- Rod that stops a racking crank from engaging while a circuit breaker is closed, and bars closing while the truck is between its two positions.
- Datum: rear face of a 6 mm lock plate with an 8.2 mm hole, which carries the rod. The crank presses plate and rod 12 mm rearward; 9 mm frees the drive.
- Racking draws the rod 610 mm forward through the truck. Within 3 mm of either end counts as in position.
- Guide hole: 12.5 mm, 106 to 131 mm behind the datum in the test position.
- Feeler: 131 to 151 mm. With the crank out it must rise to 4 mm below the rod's axis in both end positions. Between them it stays 6 mm below; a separate cam covers the first turns.
- Closed breaker: a 6 mm fork with a 9 mm slot rises, front face at 310 mm, and must stop the rod in both end positions.
- Push 400 N; longest free span 716 mm. Indoors. 600 a year.

The rod has to answer two questions by its shape alone: is the truck in position, and may the crank go in?

- **Stock:** bright 12 mm free-cutting steel runs in the 12.5 mm guide as drawn. Only the M8 end, neck and waists are turned, in a steady because the rod is 931 mm long. It is zinc-plated.
- **Neck:** 7 mm across, so the 9 mm slot passes round it but not round the full rod. Its 15 mm length is the 6 mm fork, 3 mm at each side and 3 mm of position error. The 20 mm feeler bridges it.
- **Rear end:** 914 mm behind the plate, so in service it stands 6 mm before the fork. Either way the push stops before 9 mm.
- **Waists:** two, 8 mm across and 24 mm long, let the feeler up in the end positions. Ramps of 4 mm press it down again.
- **Buckling:** even a 7 mm rod over the whole 716 mm would carry π² × 210,000 × 118 / 716² = 477 N, about a fifth more than the push.

CAD program (build123d, mm):

```python
"""Interlock rod. The fork rises into its neck in the test position, and behind its end in service; there, with the crank off, a waist lies over the feeler.
Z runs rearward; the datum, the lock plate's rear face, lies at z = -44."""

from build123d import *

REAR = (0, 1, 0)
WALL = 4
STEP_Y = 58
RACK_TRAVEL = 610
END_WINDOW = 3  # so far from its stop the truck still counts as in position; the lock plate can lock the drive at every 1.25 of travel
LOCK_Y = -50
LOCK_T = 6
LOCK_TIP = LOCK_Y - 11
POLE_Y = 300
CUP_FLAT = 28
FORK_T = 6
FORK_Y = POLE_Y - CUP_FLAT - FORK_T
ROD_D, WAIST_D, WAIST_RAMP, NECK_D, FORK_CLEAR = 12, 8, 4, 7, 3
ROD_GUIDE_Y = (STEP_Y + WALL, STEP_Y + WALL + 25)
FEELER_W = 20
FEELER_Y = ROD_GUIDE_Y[1] + 0.1
CUT = Mode.SUBTRACT


def outline(*corners):
    """A sketch through corners (u, v) or (u, v, radius)."""
    points = [c[:2] for c in corners]
    if sum(a[0] * b[1] - b[0] * a[1] for a, b in zip(points, points[1:] + points[:1])) < 0:
        points.reverse()
    with BuildSketch() as sketch:
        Polygon(*points, align=None)
        for u, v, radius in (c for c in corners if len(c) == 3):
            fillet(sketch.vertices().sort_by_distance((u, v, 0))[0], radius)
    return sketch.sketch


def turned(*profile, axis="Z", height=0, mode=Mode.ADD):
    """Revolves a profile of (radius, along) about Z, or about a line along Y at that height."""
    if axis == "Z":
        revolve(Plane.XZ * outline(*profile), Axis.Z, mode=mode)
    else:
        revolve(Plane.XY.offset(height) * outline(*profile), Axis((0, 0, height), REAR), mode=mode)


def stepped(start, *steps, edge=0.5):
    """A shaft along Z from start, in steps of (diameter, end); its ends are chamfered, and a slight step slopes to lead a seat in."""
    profile, z = [], start
    for diameter, end in steps:
        rise = diameter / 2 - profile[-1][0] if profile else 0
        if -0.4 < rise < 0:
            profile[-1] = (profile[-1][0], z - 1)
        profile += [(diameter / 2, z + (0 < rise < 0.4)), (diameter / 2, end)]
        z = end
    first, last = profile[0][0], profile[-1][0]
    turned((0, start), (first - edge, start), (first, start + edge), *profile[1:-1], (last, z - edge), (last - edge, z), (0, z))


neck, r, shoulder = FORK_Y - FORK_CLEAR, ROD_D / 2, LOCK_Y + LOCK_T
with BuildPart() as rod:
    stepped(LOCK_TIP, (8, shoulder), (ROD_D, neck), (NECK_D, neck + FORK_T + 2 * FORK_CLEAR + END_WINDOW), (ROD_D, neck + RACK_TRAVEL - END_WINDOW))
    for near in (FEELER_Y - 1, FEELER_Y + RACK_TRAVEL - END_WINDOW):
        far = near + FEELER_W + END_WINDOW + 1
        turned((r, near - WAIST_RAMP), (WAIST_D / 2, near), (WAIST_D / 2, far), (r, far + WAIST_RAMP), mode=CUT)

result = rod.part
```
